Each half roller of the pool robot needs a rigid core. Measure from one end of the core.

Two rubber brushes with a 73.4 mm bore and a foam ring with a 71.4 mm bore are pushed over it, and grip by their stretch: about 1.6 mm on the rubber and 3.6 mm on the foam. A plastic hub closes each end. Its 70.4 mm spigot reaches 14.5 mm in and gets cemented, and its 75 mm disc lies on the end face. The discs' inner faces are 0 and 177 mm from the datum. The hubs have slots that let the core flood, so keep the inside open.

When the robot is rested on the pool's edge, 250 N may press anywhere along the core. It runs in chlorinated or salt water up to 35 °C. We need 80,000 a year.

The sleeves' stretch sets the outside at 75 mm, which is a stock size of PVC pipe. A moulded tube would need draft: at 0.6° its outside would change by 3.7 mm over 177 mm, more than the rubber's whole stretch. Pipe is parallel, cheap, proof against pool water and easily cemented. So it is sawn and faced to 177 mm.

The wall is the pipe's 2.5 mm. With 250 N at mid-length, bending it as a beam gives only about 1 MPa. The wall itself bends far more where the pool's edge presses it in. Taken as a ring, with one diameter of its length sharing the load, it sees 0.24 x 250 N x 36.25 mm = 2,175 N mm on 75 x 2.5² / 6 = 78 mm³, or about 28 MPa. PVC stands some 45 MPa for a short while at 35 °C, so the wall holds, but with a margin of 1.6 and not of 40.

Pipe isn't accurate inside; its bore runs from 69 to 70.3 mm. So both ends are bored to 70.5 mm, 15.5 mm deep. That gives the hubs' spigots 0.1 mm for cement and 1 mm to spare at the bottom, and leaves 2.25 mm of wall. A small chamfer leads each spigot in.

CAD program (CadQuery, mm):

```python
"""Roller tube."""

import cadquery as cq

THIN = 2.5  # the hubs' discs
TUBE_D, TUBE_WALL, TUBE_SEAT_D, TUBE_SEAT_L = 75, 2.5, 70.5, 15.5  # PVC pipe, whose bore of 69 to 70.3 is opened up at each end
HUB_IN_X, HUB_OUT_X = 3, 185  # outer faces of a half roller's two hubs
TUBE_L = HUB_OUT_X - HUB_IN_X - 2 * THIN
CHAMFER = 0.5

tube = (
    cq.Workplane("XY")
    .circle(TUBE_D / 2)
    .circle(TUBE_D / 2 - TUBE_WALL)
    .extrude(TUBE_L)
)
for end in ("<Z", ">Z"):
    tube = tube.faces(end).workplane().circle(TUBE_SEAT_D / 2).cutBlind(-TUBE_SEAT_L)
tube = tube.faces("<Z or >Z").edges(cq.selectors.RadiusNthSelector(0)).chamfer(CHAMFER)

result = tube
```
